An extraction duct keeps acid vapour inside a valve cabinet. This part joins the duct to the cabinet's roof.

Datum: the roof's upper face, on the axis of its exhaust hole.

1. Roof: polypropylene, 10 mm thick, with a 106 mm hole. Nothing should hang below its underside.
2. Duct: comes down from the ceiling and slips over a spigot of 110 mm.
3. Air: 50 m³/h at 120 Pa of suction, with vapour of hydrofluoric acid, hydrogen peroxide or ammonia, at 15 to 40 °C. The joint to the roof must be airtight.
4. Room on the roof: a pipe port begins 64 mm from the axis, and the seam between roof and front wall runs 63 mm in front of it.
5. We build 40 cabinets a year with one collar each.

Every surface here is round, so the collar is turned, from polypropylene hollow bar, which saves boring out the middle. Polypropylene stands the vapour and welds to the roof, and the weld makes the joint airtight.

The lower spigot is 105.8 mm in diameter and 10 mm long. It centres the collar in the 106 mm hole and ends level with the roof's underside. Above it a foot of 120 mm, 5 mm thick, rests on the roof with 7 mm all round the hole and gives the weld its edge. The foot stays 4 mm short of the pipe port and 3 mm short of the front seam.

The duct slips over 35 mm of spigot at 110 mm diameter, with a shallow groove round it and a chamfered end.

The bore is 100 mm right through. At 50 m³/h the air moves at 0.0139 m³/s / 0.00785 m² = 1.8 m/s, which costs about 2 Pa of velocity pressure. The upper wall is 5 mm thick, and 3.5 mm under the groove.

The model, in OpenSCAD:

```openscad
// Exhaust collar.

$fn = 192;

WALL = 10;
FOOT_H = 5;  // thickness of the welding foot
EXHAUST_FOOT = 120;
EXHAUST_D = 110;
EXHAUST_H = 40;
EXHAUST_GROOVE_D = 107;
EXHAUST_GROOVE = [28, 31];
EXHAUST_SPIGOT = 106;
EXHAUST_BORE = 100;
FOOT_CHAMFER = 2;
RIM_CHAMFER = 1;

spigot = EXHAUST_SPIGOT / 2 - 0.1;
r = EXHAUST_D / 2;
root = EXHAUST_GROOVE_D / 2;
low = EXHAUST_GROOVE[0];
high = EXHAUST_GROOVE[1];
foot = EXHAUST_FOOT / 2;
bore = EXHAUST_BORE / 2;

// A closed outline of radii and heights, to be revolved about z.
module half_section() {
    polygon([
        [bore, -WALL],
        [spigot, -WALL],
        [spigot, 0],
        [foot, 0],
        [foot, FOOT_H - FOOT_CHAMFER],
        [foot - FOOT_CHAMFER, FOOT_H],
        [r, FOOT_H],
        [r, low],
        [root, low],
        [root, high],
        [r, high],
        [r, EXHAUST_H - RIM_CHAMFER],
        [r - RIM_CHAMFER, EXHAUST_H],
        [bore + RIM_CHAMFER, EXHAUST_H],
        [bore, EXHAUST_H - RIM_CHAMFER]
    ]);
}

module collar() {
    rotate_extrude() half_section();
}

collar();
```
